Slack electrical leads lie above the toothed belt of a robot's drive, and must never reach it. Datum: the top of a base plate (height 0), the outer face of an upright wall 68 mm long (0, outward positive) and the pulley's middle.

- The pulley's 26 mm flanges lie 8.5 to 20.5 mm out. Its axis is 4.2 mm below the plate's top, and tensioning can raise it by 2 mm.
- The plate's window around it reaches 25 mm out and 38 mm to each side.
- Two M4 screws are available in the plate, 11 mm out and 58 mm to each side.
- Motor screw heads, 7.6 mm across, stand 2.2 mm off the wall, 23.6 mm to each side and 19.4 mm high. They move by 2 mm too.
- The leads are 2.6 to 5.5 mm thick and weigh less than 10 N.
- The guard must come off without disturbing the belt.
- Needed: 1000 a year.

The guard is a bridge over the pulley. At the top of its adjustment the pulley reaches 10.8 mm above the plate, so the bridge's underside is at 12 mm and 1.2 mm remains.

It is laser cut and bent from 1.2 mm galvanised sheet, which needs no coating afterwards. With 10 N in the middle of the 84 mm span, the 23.6 mm wide top sees 210 N mm on 5.7 mm³, about 37 MPa, even without its lip.

The uprights stand 42 mm to each side, outside the window. Their feet carry 4.5 mm holes for the two screws. A lip folded down along the outer edge, 27 mm from the wall, closes the outer side. It reaches 40.6 mm to each side, which leaves a gap of 1.8 mm between each of its ends and the upright; at 39.6 mm the gap would be 2.7 mm, and let a 2.6 mm lead through. The lip stops 1.2 mm above the plate.

On the wall side the top reaches to 1 mm from the wall, and to 1.25 mm when the guard shifts on its screws. If it began at 2.5 mm, clear of the motor's screw heads, that slot would grow to 2.75 mm, and let a 2.6 mm lead through. The screw heads stay 0.4 mm above the top even at their lowest; to come off, the guard is first drawn outward by 1.5 mm, and then lifted past them.

The wall covers all but the last 8 mm at each end, which would leave an opening 8 mm wide and 12 mm high. So from 29 to 40.6 mm to each side a tab is folded down from the top's wall-side edge, to 1.2 mm above the plate. A relief slit 1.8 mm wide parts it from the rest of that edge. The uprights begin 3.4 mm from the wall, which leaves 1.8 mm between them and the tabs. From 34 to 38 mm the window leaves no plate under the tab, and the wall there rises only to 6 mm below the plate's top; so from 29 to 37 mm the tab goes on down, to 7 mm below the plate's top.

Behind the wall, a lead that sags through the window could still pass under the plate, where 4 mm stay open above the wall beyond 37 mm. The tab can't reach there past the plate, so the leads' designer is asked to tie those behind the wall so that none can hang below the plate's top.

The model, in build123d:

```python
"""Belt guard. Covers the motor pulley and the belt; slack leads lie on it.
Drawn on the robot's left: the wall's outer face is at x = 98, with x outward, the pulley's middle at y = 0 and the plate's top at z = 132."""

import math
from itertools import pairwise
from build123d import *

PLATE_Z, PLATE_T = 130, 2  # underside of the base plate
UP = (Align.CENTER, Align.CENTER, Align.MIN)
DOWN = (Align.CENTER, Align.CENTER, Align.MAX)
CUT = Mode.SUBTRACT


def tan(degrees):
    return math.tan(math.radians(degrees))


def rod(plane, places, d, length, mode=Mode.ADD):
    """Cylinders that stand on a plane; a negative length goes into it."""
    with Locations(plane), Locations(*places):
        Cylinder(d / 2, abs(length), align=UP if length > 0 else DOWN, mode=mode)


def outline(plane, points, radius=0):
    with BuildSketch(plane) as sketch:
        Polygon(*points, align=None)
        if radius:
            fillet(sketch.vertices(), radius)
    return sketch.sketch


def prism(plane, points, length, mode=Mode.ADD, radius=0):
    extrude(outline(plane, points, radius), length, dir=plane.z_dir, mode=mode)


def pair(u):
    return -u, u


def oblong(xs, ys):
    return [(xs[0], ys[0]), (xs[1], ys[0]), (xs[1], ys[1]), (xs[0], ys[1])]


M4_CLEAR = 4.5


def level(z):
    return Plane.XY.offset(z)


def upright(x):
    """Sketches in y and z at x; extrusions go toward the robot's left."""
    return Plane.YZ.offset(x)


def grid(us, vs):
    return [(u, v) for u in us for v in vs]


def holes(plane, places, d, deep=6):
    """Through a sheet that lies at the plane."""
    rod(plane.offset(-deep / 2), places, d, deep, CUT)


def bent(plane, path, t, length):
    """A bent strip: the path runs along one face, and the metal lies to its left."""
    points = [Vector(p) for p in path]
    ways = [(b - a).normalized() for a, b in pairwise(points)]
    lefts = [Vector(-w.Y, w.X) for w in ways]
    other = [p + (m + n) * (t / (1 + m.dot(n))) for p, m, n in zip(points, [lefts[0], *lefts], [*lefts, lefts[-1]])]
    with BuildSketch(plane) as sketch:
        Polygon(*points, *other[::-1], align=None)
        for p, q, (a, b) in zip(points[1:], other[1:], pairwise(ways)):
            for corner, radius in zip((p, q) if a.cross(b).Z > 0 else (q, p), (2 * t, t)):
                fillet(sketch.vertices().sort_by_distance(corner)[0], radius)
    extrude(sketch.sketch, length, dir=plane.z_dir)


def flange(start, end, out, up, t, length, angle=90, relief=1.5):
    """Folds a flange toward up. start and end lie on the outer corner line of the bend; out points off the sheet."""
    start, end, out, up = (Vector(v) for v in (start, end, out, up))
    plane = Plane(start, x_dir=out, z_dir=out.cross(up))
    span = (end - start).dot(plane.z_dir)
    plane, span, root = plane.offset(min(span, 0)), abs(span), 2 * t * tan(angle / 2)
    prism(plane, oblong((-root, length), (0, t)), span, CUT)
    for side in (-relief * t, span) if relief else ():
        prism(plane.offset(side), oblong((-root - t, length), (0, t)), relief * t, CUT)
    tip = Vector(length, 0).rotate(Axis.Z, angle)
    bent(plane, [(-root - t / 2, 0), (0, 0), (tip.X, tip.Y)], t, span)


BELT_GUARD_T, BELT_GUARD_X, BELT_GUARD_Y, BELT_GUARD_Z = 1.2, (99, 125), 42, 144
BELT_GUARD_LIP = 40.6  # y where the outer lip and the tabs at the wall end; a lead can't pass between them and the uprights
BELT_GUARD_TAB = (29, 37, 7)  # y where a tab begins and where its deep part ends; how far that goes below the plate's top
END_SCREWS, GUARD_SCREWS = (grid(pair(109), pair(y)) for y in (105, 58))
PLATE_TOP = PLATE_Z + PLATE_T

t, (inner, outer), top, foot = BELT_GUARD_T, BELT_GUARD_X, BELT_GUARD_Z, GUARD_SCREWS[1][1] + 7
half = [(BELT_GUARD_Y, top), (BELT_GUARD_Y, PLATE_TOP), (foot, PLATE_TOP)]
start, end, deep = BELT_GUARD_TAB
with BuildPart() as guard:
    bent(upright(inner + 2 * t), [*((-y, z) for y, z in half[::-1]), *half], t, outer - inner - 4 * t)
    flange(*((outer, y, top + t) for y in pair(BELT_GUARD_LIP)), (1, 0, 0), (0, 0, -1), t, top - PLATE_TOP, relief=0)
    prism(level(top), oblong((inner, inner + 3 * t), pair(start)), t)  # the top reaches on toward the wall, under the motor's screw heads
    for side in pair(1):  # a tab beyond each end of the wall, with a relief slit beside it
        prism(level(top), oblong((inner, inner + 3 * t), (side * (start - 1.5 * t), side * start)), t, CUT)
        flange(*((inner, side * y, top + t) for y in (start, BELT_GUARD_LIP)), (-1, 0, 0), (0, 0, -1), t, top - PLATE_TOP, relief=0)
        prism(upright(inner), oblong((side * start, side * end), (PLATE_TOP - deep, PLATE_TOP + 2 * t)), t)  # down through the plate's window
    holes(level(PLATE_TOP), GUARD_SCREWS, M4_CLEAR)

result = guard.part
```
